This is the vessel of a hand-held headspace vial: it holds a liquid sample in a warm bath under a screwed cap. Heights are measured down from the rim.

- Holds 100 mL plus at least 30 mL of gas; contents visible.
- Marked to 100 mL in steps of 5 mL or less, true within 2 mL.
- Cap thread: GL 28, round, right-hand, single start, 3 mm pitch, crests 26.3 mm, root 28.3 mm, from 1.8 to 10.3 mm down. The skirt ends 12.6 mm down and is 33.2 mm across.
- A rubber disc seals on the rim, backed flat out to 24.5 mm diameter, with up to 230 N.
- Mouth passes an 18 mm stem.
- 1.6 bar gauge at 80 °C; autoclaved open at 121 °C.
- Fits a 55 mm rack hole; at most 120 mm high and 80 g; stands unaided.
- 30,000 a year, from a glass works that starts from tube and has no moulding machines.

Visible contents, heat and a tube-based works point to borosilicate glass, formed on the glass lathe and annealed. Tube of 48 x 1.8 mm holds 134 mL in 108 mm of height and weighs about 72 g; a 2.5 mm wall would add 19 g and break the limit.

Pressure bends the flat floor most, so it is 3 mm thick at the foot and runs into the wall with a 6 mm radius. A slight dish leaves a ring to stand on.

The neck is 25.5 mm outside and 20.5 mm inside, which passes the stem. Its ridge reaches 28 mm, runs two turns from 2 mm below the rim and is rounded off at both ends. Rim radii of 0.5 mm leave a sealing flat out to 24.5 mm, all of it backed.

The 25 lines, 4 mL apart, are printed stain, fired in, since cut lines would notch the wall. Their heights are worked from the inside shape.

CAD program (build123d, mm):

```python
"""Bottle, standing on z = 0 with its rim at z = HEIGHT."""

from math import pi, radians, tan
from build123d import *

BODY_D = 48
HEIGHT = 108
WALL = 1.8
FLOOR = 3  # thickness at the foot
FLOOR_R = 6  # blends floor and wall, where pressure bends the glass most
FOOT_D = 38  # the ring that it stands on
DISH = 0.5  # rise of the base inside that ring
DISH_D = 20
DISH_R = 30
HEEL_R = 3
SHOULDER_Z = 81.5
SHOULDER_ANGLE = 45
SHOULDER_R = 12
NECK_D = 25.5
NECK_R = 2
BORE = 20.5
RIM_R = 0.5
THREAD_D = 28
PITCH = 3
TURNS = 2
THREAD_WIDTH = 2.3
CREST_R = 0.75
THREAD_ROOT = 0.2  # into the wall
THREAD_START = 2  # below the rim
THREAD_ANGLE = 70  # where its ends lie, round the neck
FULL_ML = 100
LONG_ML = 20
STEP_ML = 4
SCALE_ANGLE = -101  # middle of the lines, round the body
LONG_ARC = 48
SHORT_ARC = 23
TICK_WIDTH = 0.35
STAIN_DEPTH = 0.05  # no glass is cut away: the lines are drawn engraved as deep as the stain goes
THREAD_TOP = HEIGHT - THREAD_START
THREAD_FOOT = THREAD_TOP - TURNS * PITCH - THREAD_WIDTH
SLOPE = tan(radians(SHOULDER_ANGLE))
INNER_R = BODY_D / 2 - WALL
INNER_SHOULDER_Z = SHOULDER_Z - WALL * tan(radians(90 - SHOULDER_ANGLE) / 2)
BODY = [(0, DISH), (DISH_D / 2, DISH, DISH_R), (FOOT_D / 2, 0, HEEL_R), (BODY_D / 2, 0, HEEL_R),
        (BODY_D / 2, SHOULDER_Z, SHOULDER_R), (NECK_D / 2, SHOULDER_Z + (BODY_D - NECK_D) / 2 * SLOPE, NECK_R)]
RIM = [(NECK_D / 2, HEIGHT, RIM_R), (0, HEIGHT)]
ROOM = [(0, FLOOR), (INNER_R, FLOOR, FLOOR_R), (INNER_R, INNER_SHOULDER_Z, SHOULDER_R - WALL),
        (BORE / 2, INNER_SHOULDER_Z + (INNER_R - BORE / 2) * SLOPE, NECK_R + WALL),
        (BORE / 2, HEIGHT, RIM_R), (NECK_D / 2, HEIGHT), (NECK_D / 2, HEIGHT + WALL), (0, HEIGHT + WALL)]


def revolved(half_section):
    with BuildPart() as solid:
        with BuildSketch(Plane.XZ) as sketch:
            Polygon(*[corner[:2] for corner in half_section], align=None)
            for r, z, radius in [corner for corner in half_section if len(corner) == 3]:
                fillet(sketch.vertices().sort_by_distance((r, z, 0))[0], radius)
        revolve(axis=Axis.Z)
    return solid.part


def scale_lines():
    """Height and arc of each line, worked out from the inside shape."""
    level = HEIGHT / 2
    held = revolved(ROOM).split(Plane.XY.offset(level), Keep.BOTTOM).volume
    return [(level + (1000 * ml - held) / (pi * INNER_R**2), SHORT_ARC if ml % LONG_ML else LONG_ARC)
            for ml in range(STEP_ML, FULL_ML + 1, STEP_ML)]


def neck_thread():
    """A ridge with 60 degree flanks and a round crest, rooted in the neck's wall and rounded off at both ends."""
    root, tip = NECK_D / 2 - THREAD_ROOT, THREAD_D / 2 + CREST_R
    half = (tip - root) * tan(radians(30))
    with BuildPart() as ridge:
        with BuildSketch(Plane.XZ) as section:
            Polygon((root, -half), (tip, 0), (root, half), align=None)
            fillet(section.vertices().sort_by(Axis.X)[-1], CREST_R)
        with BuildLine() as helix:
            Helix(PITCH, TURNS * PITCH, root)
        sweep(path=helix.line, is_frenet=True)
        for end, way in zip(ridge.faces().filter_by(GeomType.PLANE).sort_by(Axis.Z), (-1, 1)):
            revolve(end, Axis(end.edges().sort_by(SortBy.LENGTH)[-1].center(), (0, 0, way)), 90)
    return Location((0, 0, THREAD_FOOT + THREAD_WIDTH / 2), THREAD_ANGLE) * ridge.part


with BuildPart() as bottle:
    add(revolved(BODY + RIM))
    add(neck_thread())
    add(revolved(ROOM), mode=Mode.SUBTRACT)
    for z, arc in scale_lines():
        with BuildSketch(Plane.XZ.rotated((0, 0, SCALE_ANGLE - arc / 2))), Locations((BODY_D / 2, z)):
            Rectangle(2 * STAIN_DEPTH, TICK_WIDTH)
        revolve(axis=Axis.Z, revolution_arc=arc, mode=Mode.SUBTRACT)

result = bottle.part
```
